Customers bolt grippers to this face at the end of a robot arm. Datum: the output face of the last reducer, distances outward.
- Tool side: ISO 9409-1-125-6-M10, face at 25 mm. Pilot 160 h8, recess 80 H7, six M10 on a 125 mm circle from 0°, dowel hole 10 H7 at 90°.
- Reducer output: Ø136, standing at least 3 mm proud; twelve M8 threads on radius 52, in pairs 22° apart round 30, 90, 150° and so on; dowel Ø8 at radius 48, 60°.
- Fixed case: Ø160 up to −4 mm; screw heads outside Ø165 up to −2 mm.
- Load 165 kg, centred 200 mm ahead; torque 1.25 kN m at peak.
- A 6 mm gauge pin must find its zero position from the rim, at 270°.
- Tools are changed often; 300 a year.

The standard fixes the front and the reducer fixes the back, so my work is what lies between. Pilots and recesses are round and concentric, so I turn it from C45, then drill and ream from both sides. Blackening protects it without building up on the fits.

The M8 screws must vanish below the tool face, so they sit in 12 mm deep counterbores over a 13 mm web. At about 30 kN each, friction holds 12 × 30 × 0.15 × 0.052 = 2.8 kN m, over twice the peak torque. The counterbores are 14 mm wide, which leaves 3 mm beside the tool's dowel hole.

The rim is 164 mm across, as large as the case's screw heads allow. A 3 mm recess behind centres the flange on the output and brings the rim to 1 mm from the fixed case. The middle has a 40 mm hole. The gauge hole is reamed 8 mm deep into the rim.

The model, in FreeCAD:

```python
"""Tool flange."""

import math

import FreeCAD as App
import Part
from FreeCAD import Vector

FLIP = App.Rotation(Vector(1, 0, 0), 180)


def polar(radius, angle):
    return radius * math.cos(math.radians(angle)), radius * math.sin(math.radians(angle))


def circle(radius, count, start=0):
    return [polar(radius, start + 360 * k / count) for k in range(count)]


def arcs(radius, count, step, middles):
    """Groups of evenly spaced spots on one circle."""
    return [polar(radius, middle + step * (k - (count - 1) / 2)) for middle in middles for k in range(count)]


def spread(spots, z=0, rotation=App.Rotation()):
    return [App.Placement(Vector(x, y, z), rotation) for x, y in spots]


HAND_LENGTH = 220  # wrist centre to the tool face
PLAY = 0.04
COARSE = {3: 0.5, 4: 0.7, 5: 0.8, 6: 1, 8: 1.25, 10: 1.5, 12: 1.75, 16: 2, 20: 2.5}
CLEARANCE = {3: 3.4, 4: 4.5, 5: 5.5, 6: 6.6, 8: 9, 10: 11, 12: 13.5, 16: 17.5}
DOWEL_D, DOWEL_OUT = 8, 8  # clocks each output flange
ZERO_PIN, ZERO_DEPTH = 6, 8  # an axis is zeroed, as drawn, where a gauge enters two reamed holes, one on each side of its joint
CARRIER_D, CARRIER_SCREW = 136, 8
CARRIER_SPOTS = arcs(52, 2, 22, range(30, 360, 60))
DOWEL = polar(48, 60)
ROLL_X = 195
TOOL_D, TOOL_PILOT, TOOL_RECESS, TOOL_CIRCLE, TOOL_STEP = 164, 160, 80, 125, 8


def turned(points):
    """Revolves (radius, height) about z."""
    corners = [Vector(r, 0, z) for r, z in points]
    face = Part.Face(Part.makePolygon(corners + corners[:1]))
    return face.revolve(Vector(0, 0, 0), Vector(0, 0, 1), 360)


def stepped(steps, start=0, edge=0.5, inside=False):
    """The flank of a turned piece from (diameter, where it ends), with a chamfer on each outside corner."""
    points, way = [], -1 if inside else 1
    for k, (d, end) in enumerate(steps):
        r = d / 2
        before = k == 0 or way * (d - steps[k - 1][0]) > 3 * edge
        after = k == len(steps) - 1 or way * (d - steps[k + 1][0]) > 3 * edge
        points += [(r - way * edge, start), (r, start + edge)] if before else [(r, start)]
        points += [(r, end - edge), (r - way * edge, end)] if after else [(r, end)]
        start = end
    return points


def drilled(places, d, depth, tap=0, tap_depth=0):
    """Drills with a pointed tip, down along the z of each place."""
    r = d / 2
    mouth = [(tap / 2, 0), (tap / 2, -tap_depth), (r, -tap_depth)] if tap else [(r, 0)]
    body = turned([(0, 0), *mouth, (r, -depth), (0, -depth - 0.6 * r)])
    return [body.transformed(place.toMatrix()) for place in places]


def tapped(places, size, engaged):
    """Tapped 1.5 pitches past the screw's tip, and drilled 2 further."""
    lead = COARSE[size]
    thread = math.ceil(engaged + 1.5 * lead)
    return drilled(places, round(size - lead + 0.01, 1), math.ceil(thread + 2 * lead), size, thread)


TOOL_T, TOOL_WEB = HAND_LENGTH - ROLL_X, 13
outside = stepped([(TOOL_D, TOOL_T - TOOL_STEP), (TOOL_PILOT - PLAY, TOOL_T)], -3, 1)
inside = stepped([(CARRIER_D, 0), (40, TOOL_T - TOOL_STEP), (TOOL_RECESS, TOOL_T)], -3, 1, inside=True)
counterbores = [Part.makeCylinder(7, TOOL_T - TOOL_WEB, Vector(x, y, TOOL_WEB)) for x, y in CARRIER_SPOTS]
zero_place = App.Placement(Vector(0, -TOOL_D / 2, 7), App.Rotation(Vector(1, 0, 0), 90))
holes = (
    drilled(spread(CARRIER_SPOTS, 0, FLIP), CLEARANCE[CARRIER_SCREW], TOOL_WEB + 1)
    + drilled(spread([DOWEL], 0, FLIP), DOWEL_D, DOWEL_OUT + 2)
    + tapped(spread(circle(TOOL_CIRCLE / 2, 6), TOOL_T), 10, 13)
    + drilled(spread([polar(TOOL_CIRCLE / 2, 90)], TOOL_T), 10, 12)
    + drilled([zero_place], ZERO_PIN, ZERO_DEPTH)
)

flange = turned(outside + inside[::-1])
flange = flange.cut(counterbores)
flange = flange.cut(holes)

result = flange
Part.show(result)
```
